This crosspiece carries an upright jack up and down between a press's two posts. Take the jack's axis and the crosspiece's top face as datum.

- A 190 x 164 mm seat plate for the jack lies on the top face.
- The tool spigot, 31.75 mm in diameter and 102 mm long, hangs on the axis with its upper end against that plate. At least 50 mm must show below for the tools.
- Guides that wrap the posts have flat backs 94 mm wide and 40 mm high, facing inwards 246 mm to either side.
- Return springs pull up on wire loops 198 mm to either side. The loops' 4 mm legs point down, 12 mm apart from front to rear.
- Nuts under that plate start 55 mm behind the axis.

The jack's 196 kN goes straight through the plate into the spigot. Each spring pulls up to 540 N. Damp surroundings, 3,000 a year.

Since the spigot stands directly under the jack, the main force does not bend this bar. It only has to join spigot, guides and springs, so it is a sawn length of rectangular tube, 88.9 x 47.6 x 3 mm, in weldable S235.

The springs bend it most: 540 N x 198 mm = 107 N m. Across the spigot hole the modulus is about 8.4 cm³, so the stress is only 13 MPa.

The 32 mm hole goes through both walls, which steadies the spigot at two levels. The tube's height leaves 54 mm of spigot showing. Its width leaves 11 mm to the nuts behind it, and gives the seat plate a broad flat to lie on.

At 492 mm long, its square ends meet the backs of the guides. Two pairs of 4.2 mm holes in the top wall hold the legs of the spring loops in place for welding. The finished carriage is powder coated.

The part in OpenSCAD (millimetres):

```openscad
// Carriage bar. The origin lies on the jack's axis at the tube's mid-height;
// the top face is at z = BAR_H / 2.

$fn = 96;

BAR_W = 88.9;
BAR_H = 47.625;
BAR_WALL = 3;
BAR_R = 4;
GUIDE_X = 246;
NOSE_HOLE = 32;
SPRING_X = 198;
EYE_R = 6;
EYE_HOLE = 4.2;
EYE_HOLES = [for (x = [-SPRING_X, SPRING_X], y = [-EYE_R, EYE_R]) [x, y]];

eps = 0.01;

module rounded_rectangle(w, h, r) {
    offset(r = r)
        square([w - 2 * r, h - 2 * r], center = true);
}

module bar() {
    difference() {
        rotate([90, 0, 90])
            linear_extrude(height = 2 * GUIDE_X, center = true)
                difference() {
                    rounded_rectangle(BAR_W, BAR_H, BAR_R);
                    rounded_rectangle(BAR_W - 2 * BAR_WALL, BAR_H - 2 * BAR_WALL, BAR_R - BAR_WALL);
                }

        cylinder(h = BAR_H + 2 * eps, d = NOSE_HOLE, center = true);

        for (p = EYE_HOLES)
            translate([p[0], p[1], BAR_H / 2 - BAR_WALL - eps])
                cylinder(h = BAR_WALL + 2 * eps, d = EYE_HOLE);
    }
}

bar();
```
